- It joins the top of a leaning telescopic column to the level swivel head of an arm trainer, and brings the swivel nearer the user.
- Datum: the point where the column's axis ends; x forward, z up.
- Column: 40 × 40 × 2 mm steel tube with 4 mm corners, leaning 19° forward. Its end may be cut to suit.
- Swivel head: a steel disc 80 mm across with a 30 mm bore. Its level underside is centred at x = 59.9, z = 48.9 mm.
- Four cables, up to 4.5 mm thick, run through from column to bore.
- Load: 200 N forward at z = 165 mm, up to 200 mm to one side.
- Visible and touched; column, knee and head are finished together.
- Yearly need: 300.

The straight line between the two given points is 77.3 mm long and leans 50.8°. A piece of the column's own 40 × 40 × 2 mm tube along that line makes the bend: it needs two saw cuts, keeps the walls in line and leaves the cables a clear way. It is mild steel, welded at both ends and chromed with its neighbours.

- **Lower cut:** 15.9°, half of the 31.8° between the two axes. With the same cut on the column, both ends have one outline, and the seam runs wall on wall.
- **Upper cut:** 50.8°, which makes the end level. Its outline is 63 × 40 mm, so about 8 mm of the 80 mm head remains in front and behind for the weld. The opening, 57 × 36 mm, surrounds the 30 mm bore.
- **Strength:** 200 N × 165 mm = 33 Nm bends the tube at about 9.5 MPa; a pull 200 mm to one side adds about 9 MPa of bending and 4.4 MPa of shear.

The model, in FreeCAD:

```python
"""Column knee. The origin is the brief's datum, but z runs up the knee's own axis, which leans KNEE_LEAN forward; x points forward and down."""

import math
import FreeCAD as App
import Part
from FreeCAD import Vector

SLIDE, SLIDE_WALL, SLIDE_R = 40, 2, 4  # the column's tube, from which the knee is cut too: precision tube to EN 10305-5, welded in the middle of the -X wall
COLUMN_TOP = (208, 721)
COLUMN_LEAN = 19
KINK_Z = 34
SWIVEL_X = 279
BEAM_Z = 845
COLLAR_ROOF = 15
HEAD_H = 26
SWIVEL_BUSH_T = 2
HEAD_Z = BEAM_Z - COLLAR_ROOF - SWIVEL_BUSH_T - HEAD_H


def sin(angle):
    return math.sin(math.radians(angle))


def cos(angle):
    return math.cos(math.radians(angle))


def bearing_of(a, b):
    """The direction from a to b, in degrees."""
    return math.degrees(math.atan2(b[1] - a[1], b[0] - a[0]))


def rounded_bar(width, height, radius, z, length):
    bar = Part.makeBox(width, height, length, Vector(-width / 2, -height / 2, z))
    return bar.makeFillet(radius, [e for e in bar.Edges if e.BoundBox.ZLength > length / 2])


def box_section(width, height, wall, radius, z, length):
    outside = rounded_bar(width, height, radius, z, length)
    inside = rounded_bar(width - 2 * wall, height - 2 * wall, radius - wall, z, length)
    return outside.cut(inside)


KINK = (COLUMN_TOP[0] + KINK_Z * sin(COLUMN_LEAN), COLUMN_TOP[1] + KINK_Z * cos(COLUMN_LEAN))
KNEE_LEAN = 90 - bearing_of(KINK, (SWIVEL_X, HEAD_Z))
KNEE_LENGTH, KNEE_MITRE = math.dist(KINK, (SWIVEL_X, HEAD_Z)), (KNEE_LEAN - COLUMN_LEAN) / 2


def mitre(z, angle):
    """The ends, from -X to +X, of the saw's line through the tube's axis at z, rising toward +X by that angle."""
    rise = SLIDE * math.tan(math.radians(angle))
    return [Vector(-SLIDE, -SLIDE, z - rise), Vector(SLIDE, -SLIDE, z + rise)]


tube = box_section(SLIDE, SLIDE, SLIDE_WALL, SLIDE_R, -SLIDE, KNEE_LENGTH + 2 * SLIDE)
bottom = mitre(0, KNEE_MITRE)
top = mitre(KNEE_LENGTH, KNEE_LEAN)
side = Part.Face(Part.makePolygon([bottom[0], bottom[1], top[1], top[0], bottom[0]]))
piece = tube.common(side.extrude(Vector(0, 2 * SLIDE, 0)))

result = piece
Part.show(result)
```
